A fuel level sender screws into the 3 mm steel lid of a generator set's diesel tank, and this part gives it a thread and a sealing seat. Heights count from the lid's upper face: the tank's floor lies 197 mm below, and the lid has a 42 mm opening on the sender's axis, 77 mm from the tank's side. The sender has an M40 × 1.5 thread 12 mm long under a hexagon of 50 mm across flats, and its rod ends 200 mm below the seat; the joint must stay tight at 20 kPa, also with spilt liquid lying on the lid, in 150 sets a year.

The lid is too thin for this thread: 3 mm would hold two turns of 1.5 mm pitch. A turned ring of S235, 15 mm high, takes all 12 mm of the sender's thread, of which about seven turns engage below the countersink.

The height also sets the sender's depth. Its rod is 200 mm long and the floor is 197 mm below the lid, so a seat level with the lid would drive the rod into the floor. On the 15 mm ring the rod ends 12 mm above it.

The outside diameter is 70 mm. The hexagon measures 58 mm over its corners, so its seal lies wholly on the flat top, and the weld round the foot stays 15 mm away from the thread. The thread runs right through, with a countersunk mouth to start the sender, and is masked when the tank is powder coated.

CAD program (FreeCAD, mm):

```python
"""Sender boss."""

import FreeCAD as App
import Part
from FreeCAD import Vector

CHAMFER = 1
SENDER_THREAD = 40
SENDER_BOSS_D = 70
SENDER_BOSS_H = 15


def socket(d, length, thread):
    profile = [
        # From the top, where it is chamfered, to the foot that is welded on.
        Vector(d / 2 - CHAMFER, 0, length),
        Vector(d / 2, 0, length - CHAMFER),
        Vector(d / 2, 0, 0),
        Vector(thread / 2, 0, 0),
        # The countersink of the thread.
        Vector(thread / 2, 0, length - CHAMFER / 2),
        Vector(thread / 2 + CHAMFER / 2, 0, length),
    ]
    face = Part.Face(Part.makePolygon(profile + profile[:1]))
    return face.revolve(Vector(0, 0, 0), Vector(0, 0, 1), 360)


result = socket(SENDER_BOSS_D, SENDER_BOSS_H, SENDER_THREAD)
Part.show(result)
```
